Design the rear closure of a robot's forearm-roll drive. It also houses the drive's circuit board and fixes the drive to the forearm tube. Datum is the joint with the drive's barrel; distances run backwards along the roll axis.

- Barrel: 44 mm square, corner radius 10, bore 39.5. Four M2.5 screws on a 33 mm square reach 5 mm past the joint.
- Board: 1.2 mm thick, front face at 1 mm, parts up to 5.2 mm tall behind it. It is a 36.1 mm disc cut to 30 mm across y, with a 14 mm wide socket tongue to +x and a 12 mm one to -x. Both sockets are plugged from outside. Two M2 screws at y = ±12.
- Forearm tube: inside 31 mm along x, 26 mm along y; M4 clearance holes through the x sides, 7 and 29 mm from its end.

Held load is about 5.5 N m of bending, 14 at peak, with 10 N m of twist. We need 100 yearly.

One piece does all three jobs, which saves a joint between drive and tube. It is milled from 6061-T6.

The front is a 44 mm square block with a 1 mm spigot that centres in the barrel. The board lies on two posts with M2 threads, with 5.6 mm of room behind it for the 5.2 mm parts. The room opens to both sides in windows 15 and 13 mm wide, so the plugs go in from outside. Four M2.5 threads, 8.5 mm deep, take the barrel's screws.

The rear is a tongue of 30.7 x 25.7 mm, 35 mm long, which leaves 0.3 mm in the tube for adhesive. An 18 mm bore lightens it. At 14 N m the stress is 14,000 x 12.9 / 38,200 = 5 MPa. Between bore and board room 8.2 mm of metal remains, so the load path stays solid.

The tongue is cut first and then serves as the grip while the board's room is milled.

The part in CadQuery (millimetres):

```python
"""Roll cover. The joint with the barrel lies at z = -29, and backwards is -z."""

import math
import cadquery as cq

LEAD_IN, MILL_CORNER = 0.3, 3.25
SOCKET_W = 14
MOTOR_SOCKET_W = 12
COVER_T = 10
BOARD_T = 1.2
POST_W = 6

SIDE, CORNER, TIE_PITCH, TIE = 44, 10, 33, 2.5
BORE, ROTOR_Z = 39.5, -26
ROOM_W, ROOM_H = 31, 7.8
COVER_Z = ROTOR_Z - 3
BOARD_Z, BACK_Z = COVER_Z - 1 - BOARD_T, COVER_Z - COVER_T
POSTS = [(0, s * (ROOM_W / 2 - 3.5)) for s in (1, -1)]

TUBE_W, TUBE_H, TUBE_WALL, TONGUE_PLAY = 35, 30, 2, 0.3
TONGUE_L, TONGUE_BORE, TONGUE_SCREWS = 35, 18, (7, 29)
TONGUE_THREAD = 4
ROLL_FLANGE = 6


def board_room(z0, z1, more=0.5):
    """The room for a driver board with the tongues that carry its two sockets."""
    r, half = BORE / 2 - 1.7 + more, ROOM_W / 2 - 0.5 + more
    plane = cq.Workplane("XY", origin=(0, 0, z0))
    room = (
        plane.circle(r).extrude(z1 - z0)
        .intersect(plane.rect(SIDE, 2 * half).extrude(z1 - z0))
        .edges("|Z").edges(">Y or <Y").fillet(MILL_CORNER)
    )
    for side, width in ((1, SOCKET_W + 2 * more), (-1, MOTOR_SOCKET_W + 2 * more)):
        room = room.union(plane.center(side * SIDE / 2, 0).rect(SIDE, width).extrude(z1 - z0))
        room = (
            room.edges("|Z")
            .filter(lambda e: abs(abs(e.Center().y) - width / 2) < 0.01 and abs(e.Center().x) < r)
            .fillet(1)
        )
    return room


def cover_body(extra=0):
    """The rear cover of a module, with the room and the posts of the driver board."""
    back = BACK_Z - extra
    body = (
        cq.Workplane("XY", origin=(0, 0, back))
        .rect(SIDE, SIDE).extrude(COVER_Z - back)
        .edges("|Z").fillet(CORNER)
    )
    spigot = (
        cq.Workplane("XY", origin=(0, 0, COVER_Z))
        .circle((BORE - 0.1) / 2).extrude(1)
        .faces(">Z").edges().chamfer(LEAD_IN)
    )

    floor = COVER_Z - ROOM_H
    posts = (
        cq.Workplane("XY", origin=(0, 0, floor))
        .pushPoints([(x, y + math.copysign(4, y)) for x, y in POSTS])
        .slot2D(8 + POST_W, POST_W, 90).extrude(BOARD_Z - floor)
    )
    room = (
        board_room(floor, BOARD_Z).cut(posts)
        .edges("|Z")
        .filter(lambda e: abs(e.Center().y) > ROOM_W / 2 - 0.01 and abs(e.Center().x) < POST_W / 2 + 0.01)
        .fillet(MILL_CORNER)
    )

    post_holes = cq.Workplane("XY", origin=(0, 0, BOARD_Z)).pushPoints(POSTS).circle(1).extrude(-5.5)
    tie_holes = (
        cq.Workplane("XY", origin=(0, 0, COVER_Z))
        .rarray(TIE_PITCH, TIE_PITCH, 2, 2).circle(TIE / 2).extrude(-8.5)
    )
    return (
        body.union(spigot)
        .cut(board_room(BOARD_Z, COVER_Z + 1))
        .cut(room)
        .cut(post_holes)
        .cut(tie_holes)
    )


def tongue(z):
    """The end of a fitting that is screwed into a link's tube, its play filled with structural epoxy; x lies along the tube's width."""
    plug = (
        cq.Workplane("XY", origin=(0, 0, z))
        .rect(TUBE_W - 2 * TUBE_WALL - TONGUE_PLAY, TUBE_H - 2 * TUBE_WALL - TONGUE_PLAY)
        .extrude(-TONGUE_L)
        .edges("|Z").fillet(2)
        .faces("<Z").edges().chamfer(1)
    )
    bore = cq.Workplane("XY", origin=(0, 0, z)).circle(TONGUE_BORE / 2).extrude(-TONGUE_L)
    threads = (
        cq.Workplane("YZ")
        .pushPoints([(0, z - d) for d in TONGUE_SCREWS])
        .circle(TONGUE_THREAD / 2).extrude(TUBE_W / 2, both=True)
    )
    return plug.cut(bore).cut(threads)


result = cover_body(ROLL_FLANGE).union(tongue(BACK_Z - ROLL_FLANGE))
```
